Two are needed a year, one for each side of a walking combat robot. The shaft carries three cams and has no motor: the legs that ride on the cams turn it.

Datum: the middle of the walking unit.
- Two ball bearings of 12.7 mm bore, each from 25.7 to 33.65 mm out from the middle.
- Three cams, 12.7 mm bore, and the two spacers between them, 12.9 mm bore, fill the middle 41.5 mm. They share one parallel key, 3.175 mm square and 41 mm long.
- An end disc, 12.8 mm bore and without a keyway, lies between the cams and each bearing. The two discs trap the key, and the key in its closed seat holds the shaft endways.
- Nothing may stand out past the bearings' outer faces.
- Torque up to 17 N m when a drive stalls. A landing may put 670 N on the middle cam.
- Speed 550 rpm, in bouts of three minutes.
- Mass is critical.

A landing bends the shaft with 670 N x 59.4 mm / 4 = 10 N m. On a 12.67 mm shaft with a 6 mm bore that is about 53 MPa, before the keyseat. The stall torque puts 17 N m / 5.3 mm = 3.2 kN on the key's side, or about 53 MPa over 37.8 x 1.58 mm. Torsion at the keyseat is estimated at 85 MPa. 7075-T6 yields near 500 MPa, so steel isn't needed: the shaft weighs about 18 g, where steel would weigh 51.

It is turned in one cut against the tailstock, so both bearing journals run true, with 0.03 mm of play for assembly by hand. The bore goes 46 mm in from one end; the other end keeps its centre hole. In a plain 90° cone a 60° tailstock centre would touch only at its tip, so that hole is made with a 60° centre drill, 2 mm at the pilot and 4 mm deep, and opened to 4 mm at the face. One keyseat, 41 mm long, serves all three cams. At 63.3 mm long, the shaft ends 2 mm inside the bearings' outer faces.

The part in build123d (millimetres):

```python
"""Idler camshaft. The middle of the pod is at z = 0."""

import math
from build123d import *

POD_GAP = 54.6
PLATE_T = 6.35
SHAFT_D, SHAFT_PLAY = 12.7, 0.03
IDLER_SUNK = 2
SHAFT_BORE, SHAFT_BORE_DEPTH = 6, 46  # from the inboard end
KEY = 3.175
KEY_SEAT = 4.55
KEY_LENGTH = 41


def turned(points):
    """The half section of a round piece, from (diameter, z) pairs."""
    return Face(Wire.make_polygon([(d / 2, 0, z) for d, z in points]))


def drilled(at, along, d, depth):
    """The room that a twist drill leaves, to take from a piece."""
    point = d / 2 / math.tan(math.radians(59))
    return Plane(at, z_dir=along).location * Solid.revolve(turned([(0, -1), (d, -1), (d, depth), (0, depth + point)]), 360, Axis.Z)


JOURNAL_D = SHAFT_D - SHAFT_PLAY
POD_HALF = POD_GAP / 2 + PLATE_T
IDLER_HALF = POD_HALF - IDLER_SUNK
CENTRE_HOLE_D = 4  # of the 60° cone, at the face
CENTRE_PILOT_D, CENTRE_PILOT_DEPTH = 2, 4  # keeps the tailstock's tip clear


def cut_keyseat(start, end):
    with BuildSketch(Plane((KEY_SEAT, 0, (start + end) / 2), x_dir=(0, 0, 1), z_dir=(1, 0, 0))) as seat:
        SlotOverall(end - start, KEY)
    return extrude(seat.sketch, SHAFT_D, mode=Mode.PRIVATE)


end = IDLER_HALF
with BuildPart() as part:
    revolve(turned([(0, -end), (JOURNAL_D - 1, -end), (JOURNAL_D, 0.5 - end), (JOURNAL_D, end - 0.5), (JOURNAL_D - 1, end), (CENTRE_HOLE_D, end), (0, end - CENTRE_HOLE_D / 2 / math.tan(math.radians(30)))]), Axis.Z)
    add([cut_keyseat(-KEY_LENGTH / 2, KEY_LENGTH / 2), drilled((0, 0, -end), (0, 0, 1), SHAFT_BORE, SHAFT_BORE_DEPTH), drilled((0, 0, end), (0, 0, -1), CENTRE_PILOT_D, CENTRE_PILOT_DEPTH)], mode=Mode.SUBTRACT)

result = part.part
```
